A technician has to get a hand to the looms inside a robot's skirt. Please design the panel that closes that opening.

The opening is 121 wide and 171 high with 14.5 mm corners, centred on the back at 385 above the floor. The skirt's wall is 3 mm and curves both ways: on the centre line its outside lies about 145 behind the column's axis at z 300, 123 at z 375 and 104 at z 470. The panel should continue that surface. Behind the corners, at x ±47 and z 313 and 457, are four ledges, 5 mm under the outer surface, each with a 2.3 mm hole for a 2.9 tapping screw. Those places are taken on the outer surface, and the ledges and holes lie square to it there. The screw heads are 5.5 across and 2.4 high, and shouldn't stand out.

It carries only a hand's push. We build 12 robots a year, one panel in each.

The panel has to vanish into a double-curved skirt, so it takes the same surface and the same 3 mm wall. I have it laser-sintered in PA12 and painted, which needs no forming tool for 12 pieces.

Its outline is 120 x 170 mm with 14 mm corners, 0.5 mm clear of the opening all round, which leaves room for paint.

The ledges lie 5 mm down and the wall is only 3 mm, so an 11 mm boss behind each corner fills the last 2 mm. The panel then sits flush by itself, and the screws don't pull its corners in. Each hole is 3.4 mm, with a 6.4 mm recess 2.4 mm deep that takes the whole head. That leaves 2.6 mm under the head, where a bare 3 mm wall would keep only 0.6.

CAD program (FreeCAD, mm):

```python
"""Skirt hatch."""

import math
import FreeCAD as App
import Part
from FreeCAD import Vector

CLEARANCE = {2.9: 3.4}
SHELL_FLOOR = 2.6
HATCHES, HATCH_WIDTH, HATCH_MARGIN = {"skirt": (300, 470)}, 120, 13
WALL = 3
SHELL_GAP = 1
SKIRT_FOOT = 265
KNEE = 550
SKIRT_ROWS = [(SKIRT_FOOT + SHELL_GAP, 166, -165, 160, 0, 2.35), (285, 156, -150, 150, 0, 2.3), (320, 146, -135, 138, 0, 2.2), (375, 135, -122, 123, 0, 2.15),
              (435, 123, -115, 110, -2, 2.1), (490, 112, -112, 100, -4, 2.1), (530, 104, -109, 94, -6, 2.1), (KNEE - SHELL_GAP, 101, -108, 92, -7, 2.1)]


def row_at(rows, keys, s):
    """The row at s, on curves that pass through the given rows and never overshoot them."""
    rates = [[(v - u) / (t - r) for u, v in zip(a, b)] for a, b, r, t in zip(rows, rows[1:], keys, keys[1:])]
    slopes = [rates[0], *([2 * p * q / (p + q) if p * q > 0 else 0 for p, q in zip(a, b)] for a, b in zip(rates, rates[1:])), rates[-1]]
    k = min(max(sum(key <= s for key in keys) - 1, 0), len(rows) - 2)
    h = keys[k + 1] - keys[k]
    t = (s - keys[k]) / h
    return [(1 + 2 * t) * (1 - t) ** 2 * a + t * (1 - t) ** 2 * h * p + t * t * (3 - 2 * t) * b + t * t * (t - 1) * h * q
            for a, b, p, q in zip(rows[k], rows[k + 1], slopes[k], slopes[k + 1])]


def on_row(row, turn):
    """The point of a section at that turn from the front, in radians toward +x."""
    z, half, front, back, mid, n = row
    s, c = math.sin(turn), math.cos(turn)
    r = (abs(s) ** n + abs(c) ** n) ** (-1 / n)
    deep = (back - front) / 2 + (mid - (front + back) / 2) * r * c
    return Vector(half * r * s, mid - deep * r * c, z)


def net(rows, count, around):
    """Rings of points at even steps up a skin."""
    keys = [0]
    for a, b in zip(rows, rows[1:]):
        keys.append(keys[-1] + math.hypot(b[0] - a[0], max(abs(b[i] - a[i]) for i in (1, 2, 3))))
    turns = [2 * math.pi * (k + 0.5) / around - math.pi for k in range(around)]
    return [[on_row(row, t) for t in turns] for row in (row_at(rows, keys, keys[-1] * i / (count - 1)) for i in range(count))]


def inset(rings, depth):
    """The net moved inward by depth; its end rings stay flat."""
    out, last = [], len(rings) - 1
    for i, ring in enumerate(rings):
        moved = []
        for k, p in enumerate(ring):
            normal = (ring[(k + 1) % len(ring)] - ring[k - 1]).cross(rings[min(i + 1, last)][k] - rings[max(i - 1, 0)][k])
            normal.normalize()
            level = Vector(normal.x, normal.y, 0)
            moved.append(p - normal * depth if 0 < i < last else p - level * (depth / level.dot(level)))
        out.append(moved)
    return out


def skin(depth=0):
    """The solid within the skirt's skin, or within a surface that lies depth under it."""
    wires = []
    for ring in inset(net(SKIRT_ROWS, 10, 20), depth):
        curve = Part.BSplineCurve()
        curve.interpolate(Points=ring, PeriodicFlag=True, Parameters=[float(k) for k in range(len(ring) + 1)])
        wires.append(Part.Wire([curve.toShape()]))
    return Part.makeLoft(wires, True, False, False, 8)


def spot(body, x, z):
    """A place on the back of a skin, and the way out of the skin there."""
    inside = Part.makeLine(Vector(x, 300, z), Vector(x, 0, z)).common(body)
    point = max((v.Point for v in inside.Vertexes), key=lambda p: p.y)
    side = sorted(body.Faces, key=lambda f: f.CenterOfMass.z)[1]
    u, v = side.Surface.parameter(point)
    return point, side.normalAt(u, v)


def disc(place, d, z0, z1):
    at, way = place
    return Part.makeCylinder(d / 2, z1 - z0, at + way * z0, way)


low, high = HATCHES["skirt"]
outer = skin()

# A block through the back of the skin with the panel's outline
window = Part.makeBox(HATCH_WIDTH, 160, high - low, Vector(-HATCH_WIDTH / 2, 40, low))
window = window.makeFillet(14, [e for e in window.Edges if e.BoundBox.YLength > 100])

hatch = window.common(outer).cut(skin(WALL))

hatch_screws = [spot(outer, s * (HATCH_WIDTH / 2 - HATCH_MARGIN), z) for s in (-1, 1) for z in (low + HATCH_MARGIN, high - HATCH_MARGIN)]
for place in hatch_screws:
    hatch = hatch.fuse(disc(place, 11, -5, -1.5))
for place in hatch_screws:
    hatch = hatch.cut(disc(place, 6.4, SHELL_FLOOR - 5, 2))
    hatch = hatch.cut(disc(place, CLEARANCE[2.9], -6, -1))

result = hatch
Part.show(result)
```
